Outer half of a toy car's right track housing. x is forward from the sprocket's axis, y up, z outward from the car's middle.

The inner half offers three posts, 5.4 mm across, at x 40, 84 and 112, y 0, ending at z 71.2, with 2.1 mm pilots for 2.6 x 8 screws. Support these pin ends: idler axle, 4 mm, at (157, -2.7) to z 86; roller pins, 3 mm, at (41.2, -21.5), (77.1, -23.8) and (113.1, -26.1) to z 85.2. Wheel flanges, 26.7 and 34 in radius, end at z 82.4. The sprocket's 7.4 mm hub ends at z 80.2 and pushes outward. The idler's hub ends at z 79.5, the rollers, 14 mm across, at z 79.2, and the track's edge lies at z 80.7. Foam, 20 thick, fills the space between the wheels up to z 85.6.

Two trim bars sit at z 87.4, one 7.8 wide from x 23.6 to 94.9 and one 12.6 wide from x 100.8 to 147.8, with 5.7 mm pegs at the posts and a 3.6 mm peg at x 139. A hub ring, 19.6 in radius but cut back in front to a 20.1 radius about x -2.5, sits at z 85.6 with three 2.2 mm pegs at 16.2 radius, above, behind and below the axis. Stay inside z 100.

A kerb hit puts 200 N on the axle's end. Wet, sandy. 100,000 a year.

The shell is a bearing plate as much as a cover: it holds one end of four pins and takes the sprocket's thrust. ABS is tough enough for kerbs, and injection moulding puts every boss in one piece, all drawn along z.

Each pin has its own boss, with a bore 0.22 mm larger than the pin at its mouth. Draft takes 0.12 mm of that at the roller pins' ends and 0.13 mm at the axle's, which leaves 0.1 and 0.09 mm, so that the shell goes on over all the pins. With 0.12 mm at the mouth, the roller pins would keep only 0.005 mm, and the axle's bore, 3.99 mm, would be 0.01 mm too small. A socket round the sprocket's hub leaves 0.3 mm at its end and takes the thrust. In a knock it also backs up the hub.

Three hollow posts meet those of the inner half. Their screws bear on 1.6 mm of plastic at the bottom of deep wells, which open in a trough along the face. The trim bars' pegs then plug the wells.

Walls 1.2 to 1.5 mm thick fence off the foam from the wheels, with a low notch at each end so that water drains. Fins on the rim steady the track's edges. The face rises to z 91, and the wedges beside the trough to z 91.8.

The long bar lies within a rim 2 mm thick at its foot, on a 1.8 mm floor. A solid land that ran back to the hub ring would be 5 mm thick behind the bar and up to 4 mm wide beside it, and would sink and slow the moulding. Instead the trough stays open for 3.5 mm between the rim and the ring's seat, which needs no core from inside.

The part in build123d (millimetres):

```python
"""Right outer shell."""

import math
from functools import cache
from build123d import *

WHEELBASE = 157
SPROCKET_R, IDLER_R = 24.2, 31.5  # under the band
TRACK_X = 71.2
TRACK_STRETCH = 1  # the treads are so much larger in radius than the band as moulded, which keeps it taut
FLANGE_H = 2.5
SPROCKET_HUB_Z = 9
IDLER_HUB_Z = 8.3
SPROCKET_HUB_D = 7.4
AXLE_D, AXLE_L, AXLE_X = 4, 30, 56  # ISO 2338 pin
ROLLERS, ROLLER_D, ROLLER_W = (42.5, 78.5, 114.5), 14, 16  # along the lower run, from the rear axle
ROLLER_DROP = 0.6  # the rollers stand so much lower than the wheels, so that the car turns on a short base
ROLLER_PIN_D, ROLLER_PIN_L = 3, 28  # ISO 2338 pin
ROLLER_HUB_D = 5.6
PIN_PLAY = 0.22  # at the mouth of a pin's bore; draft takes up to 0.13 of it at the pin's end
POD_RISE = math.degrees(math.asin((IDLER_R - SPROCKET_R) / WHEELBASE))
DRAFT, PIN_DRAFT = 0.7, 0.55
WALL = 1.8
CLEAR_D = 2.9
HEAD_HOLE_D = 5.4
BOSS_D = 5.4
SEAT_T = 1.6  # plastic under a screw head
SCRIBE_W, SCRIBE_DEPTH = 0.5, 0.35
HULL_RISE = 1  # the x axis rises so many degrees more than the line through both axles
FRONT_AXLE = (WHEELBASE * math.cos(math.radians(HULL_RISE)), -WHEELBASE * math.sin(math.radians(HULL_RISE)))
OUTER_RIM = 82.8
OUTER_TOP = 91
OUTER_SKIN = [(OUTER_RIM, 24.2, FRONT_AXLE, 31.3), (84.4, 24.1, FRONT_AXLE, 31.2), (85.3, 23.1, FRONT_AXLE, 30.2), (85.7, 22, FRONT_AXLE, 28.8),
              (88, 18.5, (150, -3.6), 25), (88.3, 17.3, (149.5, -3.5), 23.2), (OUTER_TOP, 11.8, (143, -0.5), 13.4)]
OUTER_ROOM = [(OUTER_RIM - 1, 22.3, FRONT_AXLE, 29.4), (83.4, 22.1, FRONT_AXLE, 29.2), (83.8, 21, FRONT_AXLE, 27.8), (86.1, 17.4, (149.8, -3.6), 23.6), (88.6, 12, (143.5, -0.8), 14)]
CHANNEL_Z, CHANNEL_END_X, HUB_FLAT_Z = 87.4, 142, 85.6
HUB_SEAT_X, HUB_SEAT_D = -2.5, 40.4  # the round seat whose edge follows the line where the ring's cone meets the shell
LONG_BAR_X = (27.5, 91)
LONG_BAR_R = 3.9
CHINE, CHINE_RISE = [(14, 15), (92, 11.8), (92, 13), (14, 18.2)], 0.8  # a wedge above and below the trough
SMALL_BAR_PEG = (3.6, 1.4)
NOSE_CAP, NOSE_CAP_SIZE = (161, -3), (7, 9.5)
GUIDES, GUIDE_T = [(15, 35, 63), (86, 105, 136)], 1.6  # along the axle line: start, step, end
CHAMBER_GAPS, CHAMBER_WALL = (4.1, 14), 1.4  # under the upper run, and over the lower one with its rollers
DRAINS, DRAIN_SIZE = [(29, -10.7), (123, -16.7)], (8, 5, 2)  # notches low in both ends of the chamber
POD_POSTS, BAR_PEG_X = (40, 84, 112), 139
POST_D = 8.4
RING_PEG_R, RING_HOLE_D = 16.2, 2.6


def slope(degrees):
    return math.tan(math.radians(degrees))


def polygon(points):
    return Wire.make_polygon([Vector(p) for p in points])


def ruled(*wires):
    """A solid ruled between outlines, whose flat sides are true planes."""
    faces = []
    for face in Solid.make_loft(list(wires), ruled=True).faces():
        sides = face.outer_wire().order_edges()
        flat = all(side.length - (side @ 1 - side @ 0).length < 1e-7 for side in sides) and face.is_planar
        faces.append(Face(polygon(side @ 0 for side in sides)) if flat else face)
    return Solid(Shell(faces))


def peg(x, y, d, z0, z1, draft=DRAFT):
    """A boss or core pin, d across at z0, that narrows toward z1."""
    h = abs(z1 - z0)
    return Solid.make_cone(d / 2, d / 2 - h * slope(draft), h, Plane((x, y, z0), x_dir=(1, 0, 0), z_dir=(0, 0, z1 - z0)))


def block(xs, ys, z0, z1, draft=DRAFT, r=0):
    """A block of that plan at z0, which narrows toward z1."""
    wires = []
    for z, less in ((z0, 0), (z1, abs(z1 - z0) * slope(draft))):
        (x0, x1), (y0, y1) = sorted(xs), sorted(ys)
        wire = polygon([(x0 + less, y0 + less, z), (x1 - less, y0 + less, z), (x1 - less, y1 - less, z), (x0 + less, y1 - less, z)])
        wires.append(wire.fillet_2d(r - less, wire.vertices()) if r else wire)
    return ruled(*wires)


def inset(points, by):
    """A flat polygon with each side moved inward."""
    ring = [Vector(p) for p in points]
    hand = math.copysign(1, sum(a.cross(b).Z for a, b in zip(ring, ring[1:] + ring[:1])))
    moved = []
    for a, p, b in zip(ring[-1:] + ring[:-1], ring, ring[1:] + ring[:1]):
        m, n = (Vector(-v.Y, v.X).normalized() * hand for v in (p - a, b - p))
        q = p + (m + n) * (by / (1 + m.dot(n)))
        moved.append((q.X, q.Y))
    return moved


def upright(plan, z0, z1, draft=DRAFT):
    """An (x, y) polygon at z0, drawn to z1."""
    return ruled(polygon((x, y, z0) for x, y in plan), polygon((x, y, z1) for x, y in inset(plan, abs(z1 - z0) * slope(draft))))


def oval(z, rear, r0, front, r1):
    """Two circles and their common tangents, at height z."""
    a, b = Vector(*rear, z), Vector(*front, z)
    along, lean = (b - a).normalized(), math.degrees(math.asin((r1 - r0) / (b - a).length))
    up, down = along.rotate(Axis.Z, 90 + lean), along.rotate(Axis.Z, -90 - lean)
    return Wire([Edge.make_line(a + down * r0, b + down * r1), Edge.make_three_point_arc(b + down * r1, b + along * r1, b + up * r1),
                 Edge.make_line(b + up * r1, a + up * r0), Edge.make_three_point_arc(a + up * r0, a - along * r0, a + down * r0)])


def lowered(shape, by):
    return shape.moved(Location((0, 0, -by)))


def turned(profile):
    """An (r, z) polygon revolved about z."""
    return Solid.revolve(Face(polygon((r, 0, z) for r, z in profile)), 360, Axis.Z)


def pod_body(levels, grow=0.0):
    return ruled(*(oval(z, (0, 0), rear + grow, centre, front + grow) for z, rear, centre, front in levels))


def along_axles(shape):
    """Turns a shape drawn along the line through both axles into the pod's frame."""
    return shape.rotate(Axis.Z, -HULL_RISE)


def chamber_outline(z, less):
    """The float chamber between the wheels and over the rollers, moved inward."""
    lean = math.radians(POD_RISE)

    def end(centre, r, way):
        clear, corners = r + FLANGE_H + 1 + less, []
        for up, gap in zip((1, -1), CHAMBER_GAPS):
            side = r - gap - less
            run = way * math.sqrt(clear ** 2 - side ** 2)
            corners.append((centre + run * math.cos(lean) - side * math.sin(lean), up * (run * math.sin(lean) + side * math.cos(lean)), z))
        return Edge.make_three_point_arc(corners[0], (centre + way * clear, 0, z), corners[1])

    rear, front = end(0, SPROCKET_R, 1), end(WHEELBASE, IDLER_R, -1).reversed()
    return along_axles(Wire([Edge.make_line(rear @ 1, front @ 0), front, Edge.make_line(front @ 1, rear @ 0), rear]))


def roller_centres():
    """(x, y) in the pod's frame."""
    rise = ROLLER_D / 2 - SPROCKET_R - TRACK_STRETCH - ROLLER_DROP
    return [tuple(Vector(x, rise).rotate(Axis.Z, -POD_RISE - HULL_RISE))[:2] for x in ROLLERS]


def chamber_wall(root):
    thicker = abs(root - TRACK_X) * slope(0.6)
    return ruled(chamber_outline(TRACK_X, 0.2), chamber_outline(root, 0.2 - thicker)) - ruled(chamber_outline(TRACK_X, CHAMBER_WALL), chamber_outline(root, CHAMBER_WALL + thicker))


def track_guides(z0, z1):
    """Fins on a shell's rim that steady the edges of both runs."""
    fins = []
    for start, step, end in GUIDES:
        for side in (-1, 1):
            outline = [(start, -1.7), (start + 1, 0.4), (start + 4, 1.6), (step, 1.6), (step + 1, 3), (end - 5, 3), (end - 1, 1.4), (end, -1.7)]
            fins.append(along_axles(upright([(x, side * (SPROCKET_R + x * slope(POD_RISE) + h)) for x, h in outline], z0, z1, 1)))
    return fins


def channel(wall=0.0):
    """The trough along the outer shell, or with a wall its underside."""
    return ruled(oval(CHANNEL_Z - wall, (8, 0), 9.2 + wall / 2, (CHANNEL_END_X, 0), 7.7 + wall / 2), oval(OUTER_TOP + 0.1, (8, 0), 10.2 + wall * 1.2, (CHANNEL_END_X, 0), 11.5 + wall * 1.5))


def ring_pegs():
    return [(RING_PEG_R * math.cos(a), RING_PEG_R * math.sin(a)) for a in (math.radians(d) for d in (90, 180, 270))]


@cache
def make_right_outer_shell():
    top = OUTER_TOP
    envelope = pod_body([(60, *OUTER_ROOM[0][1:])] + [(z + 0.6, *rest) for z, *rest in OUTER_ROOM[1:]], 0.6)
    hub_flat = lambda wall: peg(HUB_SEAT_X, 0, HUB_SEAT_D + 2 * wall, HUB_FLAT_Z - wall, 95, -1)
    with BuildPart() as shell:
        add(pod_body(OUTER_SKIN))
        raised = lowered(pod_body(OUTER_SKIN), -CHINE_RISE)
        add([upright([(x, k * y) for x, y in CHINE], HUB_FLAT_Z, top + 1, 0.6) & raised for k in (-1, 1)])
        add(pod_body(OUTER_ROOM) - channel(WALL) - hub_flat(WALL), mode=Mode.SUBTRACT)
        drains = [block((x - DRAIN_SIZE[0] / 2, x + DRAIN_SIZE[0] / 2), (y - DRAIN_SIZE[1] / 2, y + DRAIN_SIZE[1] / 2), TRACK_X, TRACK_X + DRAIN_SIZE[2], 3) for x, y in DRAINS]
        add((chamber_wall(top - 1) & (envelope - channel(WALL - 0.6))) - drains)
        add(channel(), mode=Mode.SUBTRACT)
        # a rim round the long bar, 2 mm thick at its foot
        add(ruled(*(oval(z, (LONG_BAR_X[0], 0), r, (LONG_BAR_X[1], 0), r) for z, r in ((CHANNEL_Z - 0.5, LONG_BAR_R + 2.4), (top - 0.4, LONG_BAR_R + 2.3)))))
        add(ruled(*(oval(z, (LONG_BAR_X[0], 0), r, (LONG_BAR_X[1], 0), r) for z, r in ((CHANNEL_Z, LONG_BAR_R + 0.4), (top, LONG_BAR_R + 0.9)))), mode=Mode.SUBTRACT)
        add(hub_flat(0), mode=Mode.SUBTRACT)
        add(track_guides(OUTER_RIM, OUTER_RIM - GUIDE_T))
        add([peg(x, 0, POST_D, TRACK_X - 1, CHANNEL_Z - 1, -DRAFT) for x in POD_POSTS])
        add(peg(*FRONT_AXLE, 7.6, TRACK_X + IDLER_HUB_Z + 0.3, top - 1, -DRAFT) & (envelope - channel(WALL - 0.6)))
        add([peg(x, y, ROLLER_HUB_D, TRACK_X + ROLLER_W / 2 + 0.3, top - 1, -DRAFT) & envelope for x, y in roller_centres()])
        add([peg(x, y, ROLLER_PIN_D + PIN_PLAY, TRACK_X + ROLLER_W / 2, TRACK_X + ROLLER_PIN_L / 2 + 0.4, PIN_DRAFT) for x, y in roller_centres()], mode=Mode.SUBTRACT)
        # a socket round the sprocket's hub takes its end thrust, and backs up the hub in a knock
        hub_r, hub_end, floor = SPROCKET_HUB_D / 2 + 0.15, TRACK_X + SPROCKET_HUB_Z + 0.3, HUB_FLAT_Z - WALL + 0.2
        add(turned([(hub_r + 0.1, hub_end - 2.2), (hub_r + 1.4, hub_end - 2.2), (hub_r + 1.5, floor), (2.7, floor), (2.8, hub_end), (hub_r, hub_end)]))
        seam = [Solid.extrude(Face(Wire([Edge.make_ellipse(NOSE_CAP_SIZE[0] + k, NOSE_CAP_SIZE[1] + k, Plane((*NOSE_CAP, top - 5.5)))])), (0, 0, 7)) for k in (0, -SCRIBE_W)]
        add(seam[0] - seam[1] - lowered(pod_body(OUTER_SKIN), SCRIBE_DEPTH), mode=Mode.SUBTRACT)
        post_hole = turned([(0, TRACK_X - 1), (BOSS_D / 2 + 0.3, TRACK_X - 1), (BOSS_D / 2 + 0.1, TRACK_X), (CLEAR_D / 2, TRACK_X), (CLEAR_D / 2, TRACK_X + SEAT_T),
                            (HEAD_HOLE_D / 2, TRACK_X + SEAT_T), (HEAD_HOLE_D / 2 + 0.2, CHANNEL_Z), (0, CHANNEL_Z)])
        add([post_hole.moved(Location((x, 0, 0))) for x in POD_POSTS], mode=Mode.SUBTRACT)
        add([peg(BAR_PEG_X, 0, SMALL_BAR_PEG[0] + 0.1, CHANNEL_Z + 1, CHANNEL_Z - 3), peg(*FRONT_AXLE, AXLE_D + PIN_PLAY, TRACK_X + 8, AXLE_X + AXLE_L + 0.4, PIN_DRAFT)], mode=Mode.SUBTRACT)
        add([peg(x, y, RING_HOLE_D, HUB_FLAT_Z + 1, HUB_FLAT_Z - 4) for x, y in ring_pegs()], mode=Mode.SUBTRACT)
    return shell.part


result = make_right_outer_shell()
```
